Where a round cable receptacle is screwed to the milled rim of a tool changer, this seal keeps dust out of the wiring behind. The receptacle's metal flange is 41.3 mm square with 4 mm corners and has four M3 screws on a 31.75 mm square; its 31.5 mm back enters a 32 mm bore in the middle. No hard stop limits the screws, and the flange must stay firm when a heavy cable plug is turned on it. Dry indoor use, 100 a year.

With no stop under the flange, the seal itself carries the screws' clamping force. Foam would let the receptacle rock as the cable plug is tightened. Solid nitrile sheet, 1 mm thick, goes down to about 0.8 mm and then stands firm.

It covers the whole flange, 41.3 mm square, so the pressure is even and nothing sticks out. The 32 mm hole matches the bore behind. The narrowest sealing band, at the middle of each side, is 4.15 mm, since the bore's edge has a 0.5 mm chamfer. Four 3.4 mm holes pass the M3 screws, which also hold the gasket in place during assembly. It is laser cut from flat sheet.

The model, in FreeCAD:

```python
"""Receptacle gasket."""

import FreeCAD as App
import Part
from FreeCAD import Vector

GASKET_THICK = 1
M3_CLEAR = 3.4
SHELL_FLANGE = 41.3
SHELL_FLANGE_R = 4
SHELL_HOLES = 31.75
SHELL_HOLE = 32
SHELL_SCREWS = [(a * SHELL_HOLES / 2, b * SHELL_HOLES / 2) for a, b in ((-1, -1), (1, -1), (1, 1), (-1, 1))]


flange = Part.makeBox(SHELL_FLANGE, SHELL_FLANGE, GASKET_THICK, Vector(-SHELL_FLANGE / 2, -SHELL_FLANGE / 2, 0))
corners = [e for e in flange.Edges if abs(e.CenterOfMass.z - GASKET_THICK / 2) < 1e-6]
flange = flange.makeFillet(SHELL_FLANGE_R, corners)

holes = [Part.makeCylinder(M3_CLEAR / 2, GASKET_THICK + 2, Vector(x, y, -1)) for x, y in SHELL_SCREWS]
holes.append(Part.makeCylinder(SHELL_HOLE / 2, GASKET_THICK + 2, Vector(0, 0, -1)))
part = flange.cut(holes)

result = part
Part.show(result)
```
